- Closes a toy robot's gear case and carries the outer ends of its shafts.
- Datum: the axle; z runs outward, x toward the motor.
- The case's rim is at z 16, from x −12 to 42.6 and y −12 to 12, with a 1.5 mm wall. Its outer corners have a radius of 3 mm at the axle's end and 7 mm at the motor's. Its bosses, 4.6 mm across, take 2.2 mm screws at (−9.2, −9.2) and (38.4, 8).
- Gear pins, 2 mm: one at x 23 ends at z 15, one at x 12.5 ends at z 16.4. The gears on them end at z 10.9 and z 14.5 and need end play.
- The axle's bush is knurled, 5 mm across and 3.2 mm long, with a 0.3 mm chamfer at its outer end and a 0.8 mm flange on the inside at z 15.2 to 16.
- The wheel's hub begins at z 19.6, and the axle's end float lets it come 0.3 mm further in.
- A hand leaning over one wheel puts about 250 N across the bush.
- Grease must stay in. Make 200,000 a year.

This cover is half of the bearing system, so position matters more than looks. It's a 1.6 mm ABS plate, moulded with both pin sockets and the bush's seat on the same half of the mould, which keeps their centres together.

A lip, 1 mm deep, fits inside the case's wall with 0.05 mm to spare. It lines the cover up before the screws go in and helps to hold the grease.

The sockets stand on posts that reach in to z 11.2 and z 14.8, each 0.3 mm short of its gear, which sets the end play. The second pin's socket runs deeper than the plate's inner face, so a pad 0.6 mm thick backs it outside.

The bush's boss rises to z 19.2 and clears the hub by 0.4 mm, of which 0.1 mm is left when the axle floats inward. The hole's lead-in and the bush's chamfer each take 0.3 mm off the seat's 3.2 mm. Over the 5 x 2.6 mm that is left, 250 N makes 19 MPa, which ABS bears: it yields at about 40 MPa.

The model, in FreeCAD:

```python
"""Gear cover."""

import math
import FreeCAD as App
import Part
from FreeCAD import Vector

THIN = 1.6
RIB_DRAFT = 0.6
SMALL_BOSS = 4.6
SMALL_CLEAR = 2.5
MODULE = 0.5
STAGES = [(10, 30), (10, 32), (12, 38)]  # teeth, from the motor on: 30.4 to 1
SECOND_X = MODULE * sum(STAGES[2]) / 2
FIRST_X = SECOND_X + MODULE * sum(STAGES[1]) / 2
MOTOR_X = FIRST_X + MODULE * sum(STAGES[0]) / 2
CASE_R, CASE_H, CASE_END = 12, 16, MOTOR_X + 9.6
CASE_SCREWS = [(-9.2, -9.2), (38.4, 8)]
OUTPUT_Z = 11.2
FACE = 3
END_FLOAT, PIN_D, PIN_L, PIN_Z, PIN_FLOAT = 0.3, 2, 14, (1, 2.4), 0.5
BUSH_D = 5
BUSH_L = 3.2
LIGHT_GRIP = 0.02


def slope(angle):
    return math.tan(math.radians(angle))


def post(d, root, tip, angle=RIB_DRAFT):
    """A drafted round post, or the pin that cores a hole, of diameter d at its tip."""
    height, base, way = abs(tip - root), Vector(0, 0, root), Vector(0, 0, tip - root)
    if angle:
        return Part.makeCone(d / 2 + height * slope(angle), d / 2, height, base, way)
    return Part.makeCylinder(d / 2, height, base, way)


def lead_in(d, mouth, way, size=0.3):
    """The chamfer at the mouth of a hole that runs from height mouth along way (1 or -1)."""
    return post(d, mouth, mouth + way * size, 45)


def case_block(z, height, grow=0.0):
    """The case outline, grown by grow, as a block that stands on height z."""
    left, right, side = -CASE_R - grow, CASE_END + grow, CASE_R + grow
    block = Part.makeBox(right - left, 2 * side, height, Vector(left, -side, z))
    for x, radius in ((right, 7 + grow), (left, 3 + grow)):
        corners = [e for e in block.Edges
                   if abs(e.CenterOfMass.x - x) < 1e-4 and abs(abs(e.CenterOfMass.y) - side) < 1e-4]
        block = block.makeFillet(radius, corners)
    return block


plate = case_block(CASE_H, THIN)

# lip
lip = case_block(CASE_H - 1, 1, -1.55).cut(case_block(CASE_H - 1, 1, -2.65))
for x, y in CASE_SCREWS:
    lip = lip.cut(Part.makeCylinder(SMALL_BOSS / 2 + 1.2, 1, Vector(x, y, CASE_H - 1)))

pad = post(4.4, CASE_H + THIN, CASE_H + THIN + 0.6).translated(Vector(SECOND_X, 0, 0))  # pad over the deeper pin socket
solids = [lip, pad]
holes = []
for x, end, pin in zip((FIRST_X, SECOND_X), (OUTPUT_Z, OUTPUT_Z + FACE + 2 * END_FLOAT), PIN_Z):
    at = Vector(x, 0, 0)
    solids.append(post(4.4, CASE_H, end).translated(at))
    holes.append(post(PIN_D, end, pin + PIN_L + PIN_FLOAT, 0).translated(at))
    holes.append(lead_in(PIN_D, end, 1).translated(at))

solids.append(post(BUSH_D + 2.8, CASE_H, CASE_H + BUSH_L))
holes.append(post(BUSH_D - LIGHT_GRIP, CASE_H, CASE_H + BUSH_L, 0))
holes.append(lead_in(BUSH_D - LIGHT_GRIP, CASE_H, 1))
for x, y in CASE_SCREWS:
    holes.append(post(SMALL_CLEAR, CASE_H, CASE_H + THIN, 0).translated(Vector(x, y, 0)))

cover = plate.multiFuse(solids).removeSplitter()
for hole in holes:
    cover = cover.cut(hole)

result = cover.removeSplitter()
Part.show(result)
```
